On a hand reel, a sprung pawl drops into a ratchet, and the operator lifts it by a lever. Design the post that ends this lift and also anchors the pawl's return spring. It stands on the inside of a 4 mm steel side plate, over a 6.6 mm hole; distances are from that face. The pawl is 4 mm thick and moves between 26.5 and 30.5 mm. At full lift its straight heel must stop 7 mm from the hole's axis. The spring's end loop, of 1 mm wire and 9 mm outside diameter, pulls sideways at 39.5 mm with up to 18 N. A hard pull on the lever presses the heel on the post with 200 N. The drum's flange turns 67 mm from the plate. Rain reaches the part; 600 a year.

Two jobs at two heights suggest one stepped post, turned in free-cutting steel and zinc plated. The heel has to stop 7 mm from the axis, so the body is 14 mm in diameter. It is 31.5 mm long and covers the pawl's full thickness with 1 mm to spare.

Beyond the body a 5 mm pin carries the spring. The loop is 7 mm inside, so it slips over the pin and drops into a neck 3.5 mm in diameter and 2 mm wide, centred at 39.5 mm. The spring's pull keeps it there without a clip. The post ends at 42.5 mm, well clear of the flange.

An M6 thread, 14 mm deep, in the foot takes a bolt from outside the plate. The 200 N act about 28.5 mm up, which is 5.7 N·m at the foot. Round the thread that gives 5,700 / 260 = 22 MPa. The broad foot bears on the plate, so the post stands square.

The part in CadQuery (millimetres):

```python
"""Pawl stop. Its end holds the pawl's spring"""

import cadquery as cq

TUBE = 22
REAR_Y = 260
DRUM_Y = 138
FLANGE_T = 1
CORE_W = 130
PLATE_T = 2.5
PLATE_Z = CORE_W / 2 + FLANGE_T  # inner face of a hub plate, from the drum's middle
HUB_L = 34
HUB_Z = PLATE_Z + PLATE_T
SIDE_Y = REAR_Y + TUBE / 2
RATCHET_T = 4
STOP_D = 14
RATCHET_Y = DRUM_Y + HUB_Z + HUB_L
POST_L = SIDE_Y - RATCHET_Y - RATCHET_T
SPRING_OFF = 9
SPRING_PIN_D = 5
SPRING_NECK = (3.5, 2)
SPRING_Z = POST_L + RATCHET_T + SPRING_OFF
STOP_L = POST_L + RATCHET_T + 1
PITCH = {2: 0.4, 3: 0.5, 4: 0.7, 5: 0.8, 6: 1, 8: 1.25, 10: 1.5}


def tapped(d, depth):
    """A blind tapped hole down from z = 0, drilled three pitches deeper than its thread."""
    core, bottom = d - PITCH[d], depth + 3 * PITCH[d]
    return (
        cq.Workplane("XZ")
        .polyline([
            (0, 0),
            (d / 2, 0),
            (d / 2, -depth),
            (core / 2, -depth),
            (core / 2, -bottom),
            (0, -bottom - 0.3 * core),
        ])
        .close()
        .revolve(360, (0, 0, 0), (0, 1, 0))
    )


def spring_pin(z0, z):
    """A pin up from z0, with a neck for the spring's hook at z."""
    root, width = SPRING_NECK
    pin = (
        cq.Workplane("XY", origin=(0, 0, z0))
        .circle(SPRING_PIN_D / 2)
        .extrude(z + 3 - z0)
        .faces(">Z")
        .edges()
        .chamfer(0.3)
    )
    neck = (
        cq.Workplane("XY", origin=(0, 0, z - width / 2))
        .circle(SPRING_PIN_D)
        .circle(root / 2)
        .extrude(width)
    )
    return pin.cut(neck)


stop = (
    cq.Workplane("XY")
    .circle(STOP_D / 2)
    .extrude(STOP_L)
    .faces("<Z or >Z")
    .edges()
    .chamfer(0.5)
    .union(spring_pin(STOP_L, SPRING_Z))
    .cut(tapped(6, 14).rotate((0, 0, 0), (1, 0, 0), 180))
)

result = stop
```
